The tilt linkage of a demolition robot's breaker turns on a 25 mm hardened pin, carried in two steel bosses. Each boss needs a renewable bearing.

- Boss: bore 32 mm H7, 34.75 mm long.
- A dust seal 4 mm long sits in each end of that bore.
- The pin's grease hole opens 14.5 mm from the boss's inner end. Grease should reach the middle of the bearing.
- Load: 47 kN on the pair at the end of the tilt, with slow part-turns under shock from the breaker.
- Greased by hand in dusty, wet work, so it must tolerate a missed greasing.
- Fitters replace it with a press.
- 120 a year.

Slow swinging under shock suits a plain bronze bush better than rollers, so I turn it from phosphor bronze.

The grease hole sets the length. The inner seal ends at 4 mm and the hole is at 14.5, so the longest bush centred on the hole is 21 mm. The 5.75 mm left before the outer seal holds spare grease.

Each bush carries 23.5 kN. Over 25 mm by the 20 mm between its chamfers that is 47 MPa, high but acceptable for slow greased movement.

The outside is 32.07 mm, a press fit in the boss that needs no screw or pin. Pressing closes the bore, so I turn it to 25.1 mm and let it come down to size. The 0.5 mm chamfers at both ends lead the bush into the boss and the pin into the bush.

The part in build123d (millimetres):

```python
"""Knuckle bush."""

from build123d import *

PIN = 25
SMALL_BUSH_D = 32
SMALL_PRESS = 0.07
KNUCKLE_BUSH_L = 21


def turned(*profile, mode=Mode.ADD):
    """Revolves (diameter, z) corners about Z."""
    with BuildSketch(Plane.XZ) as half:
        Polygon(*[(d / 2, z) for d, z in profile], align=None)
    return revolve(half.sketch, Axis.Z, mode=mode)


def sleeve(bore, d, z0, z1, edge=0.5):
    turned((bore + 2 * edge, z0), (d - 2 * edge, z0), (d, z0 + edge), (d, z1 - edge), (d - 2 * edge, z1), (bore + 2 * edge, z1), (bore, z1 - edge),
           (bore, z0 + edge))


bore = PIN + 0.1
d = SMALL_BUSH_D + SMALL_PRESS
length = KNUCKLE_BUSH_L
edge = 0.5

with BuildPart() as piece:
    sleeve(bore, d, 0, length, edge)

result = piece.part
```
